A floor robot's drive wheel throws up dirt beside its electrics, and this part walls the wheel in. Measured from the robot's centre at ground level (x forward, y outward, z up), it is joined to a steel floor plate at z = 82.35, a steel web whose outer face is y = 228, and a steel roof whose underside is z = 225.65. Web and roof are one bent plate with an inside radius of 8; the roof reaches x = ±174 and y = 324. The moving wheel unit stays within x = ±165 and y = 313. An outer wall stands at y = 342, and cables need 15 of the space before it. A suspension spring pushes the roof up with as much as 390 N at x = -140, y = 266. The shop needs 800 a year.

The wheel needs three walls, since web and roof close two sides and the bottom stays open for the tyre. I bend them from one strip of 3.04 mm S235, laser cut, so there are two bends and no corner seams to weld or leak.

The inside faces stand at x = ±168 and y = 319: 3 mm clear of the moving unit at the ends and 6 mm at the side. The outside is then at y = 322, which leaves 20 mm for cables and keeps a 2 mm ledge of roof outside the wall for a fillet weld.

The walls are 143.3 high and fill the space between floor and roof. Welded to both, they tie down the roof's outer edge, which would otherwise be a 96 mm cantilever above the spring. The upper corners at the web are rounded to 8, or they would foul the inside of its bend.

The model, in FreeCAD:

```python
"""Wheel box."""

import FreeCAD as App
import Part
from FreeCAD import Vector

SHEET = 3.04
PLATE = 6.35
FLOOR_Z = 76
FLOOR_TOP = FLOOR_Z + PLATE
WEB_Y = 228
WEB_TOP = 232
ROOF_Z = WEB_TOP - PLATE
PLATE_BEND = 8
BOX_X = 168
BOX_Y = 319


def upright_edges(shape, y):
    """Vertical edges at the given y."""
    return [e for e in shape.Edges if e.BoundBox.ZLength > 1 and abs(e.CenterOfMass.y - y) < 0.01]


# Section of bent sheet: SHEET thick, with inside radius SHEET
outer_x = BOX_X + SHEET
outer_y = BOX_Y + SHEET
points = [
    (-BOX_X, WEB_Y),
    (-BOX_X, BOX_Y),
    (BOX_X, BOX_Y),
    (BOX_X, WEB_Y),
    (outer_x, WEB_Y),
    (outer_x, outer_y),
    (-outer_x, outer_y),
    (-outer_x, WEB_Y),
]
section = Part.makePolygon([Vector(x, y, FLOOR_TOP) for x, y in points + points[:1]])

box = Part.Face(section).extrude(Vector(0, 0, ROOF_Z - FLOOR_TOP))
box = box.makeFillet(SHEET + SHEET, upright_edges(box, outer_y))
box = box.makeFillet(SHEET, upright_edges(box, BOX_Y))

top_corners = [
    e for e in box.Edges
    if abs(e.CenterOfMass.y - WEB_Y) < 0.01 and abs(e.CenterOfMass.z - ROOF_Z) < 0.01
]
box = box.makeFillet(PLATE_BEND, top_corners)

result = box
Part.show(result)
```
